- Where it sits: on top of a robot's turret, where fourteen lines leave the hollow swivel axis.
- What it does: closes the opening against coolant and holds the lines to the turret, so that their twist stays below.
- Seat: a round hole, 66 mm across and 14 mm deep, in a collar 86 mm across. Datum: the collar's top.
- Below: the end of a fixed tube, 13 mm under the datum. The turret turns round it by ±180°, so the two mustn't touch.
- The lines come up through a 44 mm opening: two of 11 mm, one of 9, four of 8, one of 7 and six of 6.
- Lines are threaded through before their contacts are fitted.
- Oil, grease and coolant reach it.
- One per robot, 400 a year.

One plug of rubber can both seal and grip if it is squeezed into its seat. I make it 68 mm across for the 66 mm hole. That 1 mm all round closes each hole on its line, so the holes can have the lines' own diameters.

Since the contacts are fitted later, the holes need no slits, which would leak. All fourteen lie within a circle of 43 mm, so the lines rise straight from the opening below.

Before it is squeezed, the plug reaches 10 mm deep, 3 mm short of the fixed tube. A flange, 76 mm across and 3 mm thick, rests on the collar and keeps it from being pushed further.

The plug needs that room. Rubber keeps its volume, and the lines fill the holes (their squared diameters add up to 844 mm²), so the plug grows in length by (68² - 844) / (66² - 844) = 1.076, or 0.8 mm. If this all goes downward, 2.2 mm is left. A plug of 12 mm would grow by 0.9 mm, which could leave only 0.1 mm, and it might rub on the tube.

The chamfer at the plug's lower end is 1.5 mm, against 0.5 mm on the flange. With 0.5 mm the end would be 67 mm across, which doesn't enter the 66 mm hole; 65 mm does.

NBR stands oil and grease. The part is pressed in a mould that parts at the flanged end, with a pin for each hole. Nothing is undercut, so it strips straight off.

CAD program (CadQuery, mm):

```python
"""Trunk grommet. z points up from the plug's lower end; the collar's top is at z = 10."""

import cadquery as cq

LEAD = 0.5  # chamfer of the flange's edges

TRUNK_LINES = {
    "swivel power": (11, -13.5, 8), "swivel encoder": (6, 4.5, 17.5), "shoulder power": (11, -14.5, -5), "shoulder encoder": (6, 0.5, -18), "elbow power": (9, -3.5, 0.5), "elbow encoder": (6, 11.5, 13),
    "roll power": (8, -4, -10), "roll encoder": (6, 5.5, -11.5), "bend power": (8, -2, 11), "bend encoder": (6, 13.5, -12), "flange power": (8, 7, -2.5), "flange encoder": (6, 6, 6.5),
    "user": (7, 16.5, 6), "air": (8, 17, -3.5)}
SQUEEZE = 1  # all round the plug: it closes each hole on its line
TRUNK_HOLE = 66
GROMMET_SEAT = 10  # squeezed, the plug grows to 10.8; the fixed tube ends at 13
PLUG_LEAD = 1.5  # chamfer of the plug's lower end, more than SQUEEZE, so that it enters the hole
TRUNK_GROMMET = [(TRUNK_HOLE + 2 * SQUEEZE, GROMMET_SEAT), (TRUNK_HOLE + 10, GROMMET_SEAT + 3)]  # steps (diameter, up to z)

(plug_d, seat), (flange_d, top) = TRUNK_GROMMET

plug = cq.Workplane("XY").circle(plug_d / 2).extrude(seat).faces("<Z").edges().chamfer(PLUG_LEAD)
flange = (
    cq.Workplane("XY", origin=(0, 0, seat))
    .circle(flange_d / 2)
    .extrude(top - seat)
    .edges("%CIRCLE")
    .chamfer(LEAD)
)
grommet = plug.union(flange)

for d, across, up in TRUNK_LINES.values():
    grommet = grommet.cut(cq.Workplane("XY").center(across, -up).circle(d / 2).extrude(top))

result = grommet
```
